Behind the rear wall of a robot's elbow, cables pass close to a belt drive and must not touch it. Seen from behind, with the forearm axis as datum, the pulleys have 51 mm pitch diameter on the axis and 32 mm at 59 mm below it; they end 24 mm from the wall. A 20 mm cable tube on the axis turns ±195° and needs a 24 mm plastic bush at its end. A second such bush sits 8 mm up and 41 mm right. Also to be carried are a plug block (two M4, 75 mm down, 4 mm left and 26 mm right) and a cable clamp (two M4, 27 mm down, 18 mm either side). The cover leaves 59 mm radius round the axis, 57 mm round a point 57 mm below it, and 59 mm of depth, but its four screw pockets, 21 mm wide, stand in that room: 42 mm either side at 41 mm up, and 40 mm either side at 100 mm down. Need: 400 a year.

One plate can shield the belt and carry everything the cables need, so the leads stay put when the cover comes off. I use 3 mm mild steel, laser-cut and zinc plated. It gives the M4 threads four turns; in aluminium of that thickness I would not trust them through repeated service.

The plate stands 30 mm off the wall on spacers, 6 mm clear of the pulleys. Three M4 screws hold it: one 104 mm below the axis and two 32 mm above it, 16 mm either side. They lie outside the belt's path.

The outline is a taut line round the screws, the bushes and the belt, so it covers both pulleys and still fits inside the cover. The two bush holes are cut small and reamed to 24 mm, because a laser edge is too rough for a press fit.

CAD program (CadQuery, mm):

```python
"""Belt guard, seen from behind: x up, y to the left, z away from the wall.

The origin is 110 mm below the forearm axis, on the face toward the wall.
"""

import math
import cadquery as cq

ELBOW_OFFSET = 110
CLEARANCE = {3: 3.4, 4: 4.5, 5: 5.5, 6: 6.6, 8: 9, 10: 11, 12: 13.5, 16: 18}


def polar(r, angle):
    return r * math.cos(math.radians(angle)), r * math.sin(math.radians(angle))


def tangents(circles):
    """The direction of the outward normal along each straight of a taut outline."""
    return [math.degrees(math.atan2(b[1] - a[1], b[0] - a[0]) - math.acos((a[2] - b[2]) / math.dist(a[:2], b[:2]))) for a, b in zip(circles, circles[1:] + circles[:1])]


def rim(circle, angle):
    x, y, r = circle
    dx, dy = polar(r, angle)
    return x + dx, y + dy


def outline(circles):
    """The taut line round circles (x, y, r), which are listed anticlockwise."""
    normals = tangents(circles)
    line = cq.Workplane("XY").moveTo(*rim(circles[0], normals[-1]))
    for k, c in enumerate(circles):
        a, b = normals[k - 1], normals[k]
        line = line.threePointArc(rim(c, a + (b - a) % 360 / 2), rim(c, b))
        line = line.lineTo(*rim(circles[(k + 1) % len(circles)], b))
    return line.close()


REAR_LEAD_WAY = (118, -41)
GUARD_THICK = 3
GUARD_BUSHES = [(ELBOW_OFFSET, 0), REAR_LEAD_WAY]
SCREW_SIZE = 4
GUARD_SCREWS = [(6, 0), (142, -16), (142, 16)]
GUARD_OUTLINE = [(6, 0, 8), (44, -42, 6), (*REAR_LEAD_WAY, 16), (142, -16, 8), (142, 16, 8), (ELBOW_OFFSET, 20, 10), (44, 18, 6)]
BUSH_D = 24
JUNCTION = (40, 56)
LEAD_CLAMP = (78, 88)
JUNCTION_SCREWS = [(JUNCTION[0] - 5, y) for y in (-26, 4)]
LEAD_CLAMP_SCREWS = [(sum(LEAD_CLAMP) / 2, y) for y in (-18, 18)]

result = (
    outline(GUARD_OUTLINE)
    .extrude(GUARD_THICK)
    .faces(">Z")
    .workplane(origin=(0, 0, 0))
    .tag("front")
    .pushPoints(GUARD_BUSHES)
    .hole(BUSH_D)
    .workplaneFromTagged("front")
    .pushPoints(GUARD_SCREWS)
    .hole(CLEARANCE[SCREW_SIZE])
    # Tapped holes
    .workplaneFromTagged("front")
    .pushPoints(JUNCTION_SCREWS + LEAD_CLAMP_SCREWS)
    .hole(SCREW_SIZE)
)
```
